Please design the half-clamp that joins round arm tubes to flat parts on our seeding drone. One design must serve the deck, motor pods, legs and an antenna: 2,500 a year.

Datum is the tube's axis. The tube is 40 mm (+0/-0.1). The flat part lies 23.5 mm from the axis on one side. On the other side a matching cap closes over the tube. Both the cap and the flat part have M4 screws 25 mm either side of the axis, which reach 7 to 8 mm into your piece. In many places a 5 mm pin on the centre line must locate the tube, which has a 5.1 mm hole for it.

Under a leg two of these sit 30 mm apart along the tube. A hard landing there pulls cap and flat part apart with up to 11 kN on one clamp. Mud, spray, daily rinsing.

The 11 kN pull decides the layout. I put both sets of screws on the same two axes, so that each side passes 5.5 kN straight from cap to flat part and the block hardly bends. Over 7 mm of M4 thread that is 5,500 / (π x 4 x 7 x 0.75) = 83 MPa in shear, which 6061-T6 bears. The screws are the weaker link: on M4's stress area of 8.78 mm² they see 5,500 / 8.78 = 626 MPa, and class 8.8 is proof only to 580 MPa. Under the legs, both the cap's and the flat part's screws must therefore be class 10.9, which is proof to 830 MPa. The threads are cut 10 mm deep from each face.

The profile is milled from bar, 60 mm wide, then faced to 20 mm length, which leaves 10 mm between neighbours under a leg. At the crown 3.5 mm of metal remains under the tube. The block stops 0.5 mm short of the tube's middle, so that the screws close on the tube and not on the cap.

A reamed 4.97 mm hole through the crown holds the pin by a press fit. Every saddle has it, used or not, so there is one part to stock. Anodising protects it from the wet.

The part in FreeCAD (millimetres):

```python
"""Saddle. The cap is screwed to its face, and a plate to its back; the hole in its seat takes a clocking pin."""

import math

import FreeCAD as App
import Part
from FreeCAD import Vector

TUBE_D = 40
CLAMP_W, CLAMP_L = 60, 20
CLAMP_GAP = 0.5                     # each half stops short of the tube's middle
CLAMP_SCREW = 25                    # screws each side of the tube
SADDLE_H = 23.5
SADDLE_THREAD = 10                  # tapped from both faces
PIN_SEAT = 4.97
M4_CORE = 3.3
CHAMFER = 0.6
Y = Vector(0, 1, 0)


def clamp_block():
    """The flat-backed half of a tube clamp; the tube runs along z and the back faces +y."""
    r = TUBE_D / 2
    z = -CLAMP_L / 2
    mouth = math.sqrt(r**2 - CLAMP_GAP**2)
    # the chamfer at the mouth is measured along the arc
    angle = math.asin(CLAMP_GAP / r) + CHAMFER / r
    right = [
        Vector(r * math.cos(angle), r * math.sin(angle), z),
        Vector(mouth + CHAMFER, CLAMP_GAP, z),
        Vector(CLAMP_W / 2 - CHAMFER, CLAMP_GAP, z),
        Vector(CLAMP_W / 2, CLAMP_GAP + CHAMFER, z),
        Vector(CLAMP_W / 2, SADDLE_H, z),
    ]
    left = [Vector(-p.x, p.y, p.z) for p in reversed(right)]
    outline = Part.makePolygon(right + left)
    seat = Part.Arc(left[-1], Vector(0, r, z), right[0]).toShape()
    section = Part.Face(Part.Wire(outline.Edges + [seat]))
    return section.extrude(Vector(0, 0, CLAMP_L))


saddle = clamp_block()
for x in (-CLAMP_SCREW, CLAMP_SCREW):
    saddle = saddle.cut(Part.makeCylinder(M4_CORE / 2, SADDLE_H + 1, Vector(x, 0, 0), Y))
    saddle = saddle.cut(Part.makeCylinder(2, SADDLE_THREAD, Vector(x, CLAMP_GAP, 0), Y))
    saddle = saddle.cut(Part.makeCylinder(2, SADDLE_THREAD, Vector(x, SADDLE_H - SADDLE_THREAD, 0), Y))
saddle = saddle.cut(Part.makeCylinder(PIN_SEAT / 2, SADDLE_H + 1, Vector(0, 0, 0), Y))

result = saddle
Part.show(result)
```
